A round motor controller, 66 mm across, hangs in a housing that is open underneath. It carries 6 A in hover and 25 A at its peak, and must lose its heat downward into the propeller's airstream. Design the piece that takes the heat and closes the housing.

Take the board's underside as z = 0, down as positive. The hot parts sit behind a thermal pad, 28 mm across at the centre, which is 0.6 mm thick and should be squeezed to 0.5. The board is held at three points on a 28.5 mm radius, at 30, 150 and 270 degrees, by 2.2 mm screws that come from below. Two screw heads stand 1.8 mm down from the board at (-28.5, ±8). The housing's rim lies at z = 2.9 and its opening is 69.2 mm across. Stay above z = 6. Air must be able to move through. Yearly need: 1,800.

The heat has to cross from a 28 mm pad to a wide surface in the airstream, so this is one piece of aluminium 6061, milled from plate. The tops of boss and posts are milled in one clamping, which keeps the 0.5 mm step between them true, and that step sets the squeeze on the pad.

A disc 68 mm across and 1.5 mm thick closes the 69.2 mm opening with 0.6 mm all round. A 28 mm boss rises from it to 0.5 mm below the board, which squeezes the pad by 0.1 mm.

Three 5 mm posts, 4.4 mm high overall, meet the board at its screws, so the screws clamp metal against the board and don't crush the pad. They leave 2.9 mm between disc and board, enough for the 1.8 mm screw heads.

Twelve slots of 9 x 3.5 mm, between boss and posts, open about 350 mm² for air.

CAD program (build123d, mm):

```python
"""Heat sink. z = 0 is the disc's lower face and z points up, so the board's underside lies at z = 4.4.
ESC_TOP and SINK_BOTTOM count from the arm's axis, 7.6 above the board's underside."""

import math
from build123d import *

ESC_T = 1.6
ESC_TOP = -6
ESC_SCREW_R = 28.5
ESC_SCREW_AT = (30, 150, 270)
SINK_D, SINK_T, SINK_BOTTOM, SINK_PAD_D, PAD_T, SINK_VENTS, SINK_VENT_R = 68, 1.5, -12, 28, 0.5, 12, 20
FOOT, HEAD = (Align.CENTER, Align.CENTER, Align.MIN), (Align.CENTER, Align.CENTER, Align.MAX)


def polar(r, angle, about=(0, 0)):
    return about[0] + r * math.cos(math.radians(angle)), about[1] + r * math.sin(math.radians(angle))


ESC_SCREWS = [polar(ESC_SCREW_R, a) for a in ESC_SCREW_AT]


def level(z):
    return Plane.XY.offset(z)


def drill(plane, spots, d, depth):
    """Holes into the plane; a negative depth goes the other way."""
    with Locations(plane), Locations(*spots):
        Cylinder(d / 2, abs(depth), align=HEAD if depth > 0 else FOOT, mode=Mode.SUBTRACT)


height = ESC_TOP - ESC_T - SINK_BOTTOM
with BuildPart() as sink:
    Cylinder(SINK_D / 2, SINK_T, align=FOOT)
    Cylinder(SINK_PAD_D / 2, height - PAD_T, align=FOOT)
    with Locations(*ESC_SCREWS):
        Cylinder(2.5, height, align=FOOT)
    with BuildSketch():
        with PolarLocations(SINK_VENT_R, SINK_VENTS, 15):
            SlotOverall(9, 3.5)
    extrude(amount=SINK_T, mode=Mode.SUBTRACT)
    drill(level(height), ESC_SCREWS, 2.4, height)

result = sink.part
```
